One plate joins a pipetting head of 2.5 kg to its vertical guide and drive, which pushes with up to 160 N; 250 a year (origin on the tool axis at the tool's seat, x right, y back, z up). At x -39 it meets a rail block, whose rear side is at y 16.5, with M3 threads 3.5 mm deep, 20 mm square about y 3, z 97, and a nut carrier from z 72 to 83, driven at y 15, with M3 threads at y 38.5 and 47.5, z 77.5; at x -31 it meets a floor with M4 threads at y -45, -22 and 20 and 3 mm dowels at y -34 and 30, all at z 51, and an upper plate with M4 threads at y -45 and -28, z 75. A shelf is screwed on top at z 122, y ±23, and a cable clamp at y 51 and 67, z 115; at a tool change a parked tool stands at x -47, y 44, 10 mm in radius, with screw heads up to z 45.

Seats on both faces must be true to each other, so the plate is milled from 6061 aluminium, 8 mm thick.

The drive's thrust should not hang on two M3 screws. Two pads, 2 mm high, hold the nut carrier between them: the upper one rests on it and carries the head's weight, and the lower one leaves 0.1 mm so that the carrier goes in. When the drive pushes down, the two screws therefore hold by friction first: at 1 N m each presses with 1 / (0.2 x 0.003) = 1.7 kN. But the thrust, at y 15, turns the carrier about its rear edge at y 51.5, where it bears on the upper pad. The screws are 13 and 4 mm from there and hold 1.7 kN x 0.15 x (13 + 4) mm = 4.3 N m, which is a thrust of 4.3 / 0.0365 = about 120 N, short of 160 N. Beyond that they slip, and the lower pad catches the thrust after 0.1 mm. To stop this slip, a shim that fills the gap must be glued in before the screws are tightened. The upper pad's front edge is also the shoulder for the rail block.

The block's screws sit in counterbores with 5 mm under their heads. An M3 x 8 then holds 3 mm and cannot bottom in the 3.5 mm thread; this is short, and it is the plate's weak spot. The floor's screw heads are sunk flush on the block side. Its dowel holes are 3.02 mm, to slip on.

The lower edge at z 46 would pass the parked tool's screw heads by 1 mm. The rear corner is therefore cut up to z 52. An ear at the upper rear carries the cable clamp.

CAD program (FreeCAD, mm):

```python
"""Head plate."""

import math
import FreeCAD as App
import Part
from FreeCAD import Vector

CLAMP_PITCH = 16
RAIL_15 = (15, 10, 40, 32, 58.8, 16, 25, 4)  # MGN15H
RAIL_12 = (12, 8, 25, 27, 45.4, 13, 20, 3.5)  # MGN12H
TUBE_X = (-281, -246)
SLIDE_X = (TUBE_X[1] + RAIL_15[5], TUBE_X[1] + RAIL_15[5] + 10)
COLUMN = 38
COLUMN_X = (SLIDE_X[1], SLIDE_X[1] + COLUMN)
Z_RAIL_Y = -162
Z_BLOCK_Z = 521
NUT_Z = (496, 507)
CARRIER_BACK = -113.5
Z_LOOP_Y = -106
Z_CLAMP_Z = (462, 539)
CLAMP_EAR = (12, 5)
TOOL_AT = (-130, -165, 424)
PLATE_X = (COLUMN_X[1] + RAIL_12[5] - TOOL_AT[0], COLUMN_X[1] + RAIL_12[5] - TOOL_AT[0] + 8)
PLATE_Y, PLATE_TOP, FLOOR_Z, LOCK_Z = (-55, 58), 122, (47, 55), (70, 80)
PLATE_RELIEF = (36, 52)  # its lower rear corner clears the tool in the other parking slot
PAD_Z, PAD_HIGH, CARRIER_PLAY = (62, 104), 2, 0.1  # the pads that hold the nut carrier between them
FLOOR_DOWELS = (-34, 30)
DOWEL_SLIP = 0.02
X, Z = Vector(1, 0, 0), Vector(0, 0, 1)
SIDES = (-1, 1)
PITCH = {2: 0.4, 2.5: 0.45, 3: 0.5, 4: 0.7, 5: 0.8, 6: 1, 8: 1.25}
CLEARANCE = {2: 2.4, 2.5: 2.9, 2.9: 3.4, 3: 3.4, 4: 4.5, 5: 5.5, 6: 6.6}
CAP_HEAD = {2: 3.8, 2.5: 4.5, 3: 5.5, 4: 7, 5: 8.5, 6: 10}


def outline(x, *corners):
    """A face at x through corners (y, z, radius), each rounded."""
    points = [Vector(x, y, z) for y, z, _ in corners]
    arcs = []
    for k, (y, z, radius) in enumerate(corners):
        p = points[k]
        u = (points[k - 1] - p).normalize()
        v = (points[(k + 1) % len(points)] - p).normalize()
        half = u.getAngle(v) / 2
        reach = radius / math.tan(half)
        middle = p + (u + v).normalize() * (radius / math.sin(half) - radius)
        arcs.append((p + u * reach, middle, p + v * reach))
    edges = []
    for k, arc in enumerate(arcs):
        edges.append(Part.LineSegment(arcs[k - 1][2], arc[0]).toShape())
        edges.append(Part.Arc(*arc).toShape())
    return Part.Face(Part.Wire(edges))


def holes(d, depth, way, *mouths):
    return [Part.makeCylinder(d / 2, depth, p, way) for p in mouths]


def tapped(d, depth, way, *mouths):
    """Blind threads; the tap drill runs on for two pitches."""
    return holes(d, depth, way, *mouths) + holes(d - PITCH[d], depth + 2 * PITCH[d], way, *mouths)


def square(side, u=0, v=0):
    return [(u + a * side / 2, v + b * side / 2) for a in SIDES for b in SIDES]


def clearance(d, way, grip, seats, sunk=0):
    """The holes that screws pass, with a counterbore so deep."""
    tools = holes(CLEARANCE[d], grip, way, *seats)
    if sunk:
        tools += holes(CAP_HEAD[d] + 1, sunk, -way, *seats)
    return tools


CLAMP_MOUTHS = [Vector(PLATE_X[0], Z_LOOP_Y - TOOL_AT[1] + s * CLAMP_PITCH / 2, Z_CLAMP_Z[1] - TOOL_AT[2]) for s in SIDES]
Z_BLOCK_SCREWS = [Vector(PLATE_X[0] + 5, *p) for p in square(RAIL_12[6], Z_RAIL_Y - TOOL_AT[1], Z_BLOCK_Z - TOOL_AT[2])]
CARRIER_SCREWS = [Vector(PLATE_X[0] + 4.5, y, sum(NUT_Z) / 2 - TOOL_AT[2]) for y in (38.5, 47.5)]
FLOOR_SCREWS = [Vector(PLATE_X[0] + 4, y, sum(FLOOR_Z) / 2) for y in (-45, -22, 20)]
LOCK_SCREWS = [Vector(PLATE_X[0], y, sum(LOCK_Z) / 2) for y in (-45, -28)]
SHELF_SCREWS = [Vector(sum(PLATE_X) / 2, s * 23, PLATE_TOP) for s in SIDES]

edge, (low, high) = Z_RAIL_Y - TOOL_AT[1] + RAIL_12[3] / 2, [z - TOOL_AT[2] for z in NUT_Z]
(front, back), foot, (relief, over) = PLATE_Y, FLOOR_Z[0] - 1, PLATE_RELIEF
ear, under = Z_LOOP_Y - TOOL_AT[1] + CLAMP_EAR[0], Z_CLAMP_Z[1] - TOOL_AT[2] - CLAMP_EAR[1]  # for the moving end of the Z loop
thick = PLATE_X[1] - PLATE_X[0]

plate = outline(
    PLATE_X[0],
    (front, foot, 2), (relief, foot, 2), (relief + 6, over, 5.5), (back, over, 2),
    (back, under, 5.5), (ear, under, 2), (ear, PLATE_TOP, 2), (front, PLATE_TOP, 2),
).extrude(X * thick)
for bottom, top in ((PAD_Z[0], low - CARRIER_PLAY), (high, PAD_Z[1])):
    pad = Part.makeBox(PAD_HIGH, CARRIER_BACK - TOOL_AT[1] - edge, top - bottom, Vector(PLATE_X[0] - PAD_HIGH, edge, bottom))
    plate = plate.fuse(pad)
plate = plate.removeSplitter()

tools = holes(3 + DOWEL_SLIP, thick, X, *[Vector(PLATE_X[0], y, sum(FLOOR_Z) / 2) for y in FLOOR_DOWELS])
tools += clearance(3, -X, 5, Z_BLOCK_SCREWS, sunk=4)
tools += clearance(3, -X, 4.5, CARRIER_SCREWS, sunk=4)
tools += clearance(4, X, 4, FLOOR_SCREWS, sunk=4)
tools += holes(3, thick, X, *CLAMP_MOUTHS)
tools += clearance(4, X, 8, LOCK_SCREWS)
tools += tapped(3, 7, -Z, *SHELF_SCREWS)
for tool in tools:
    plate = plate.cut(tool)

result = plate.removeSplitter()
Part.show(result)
```
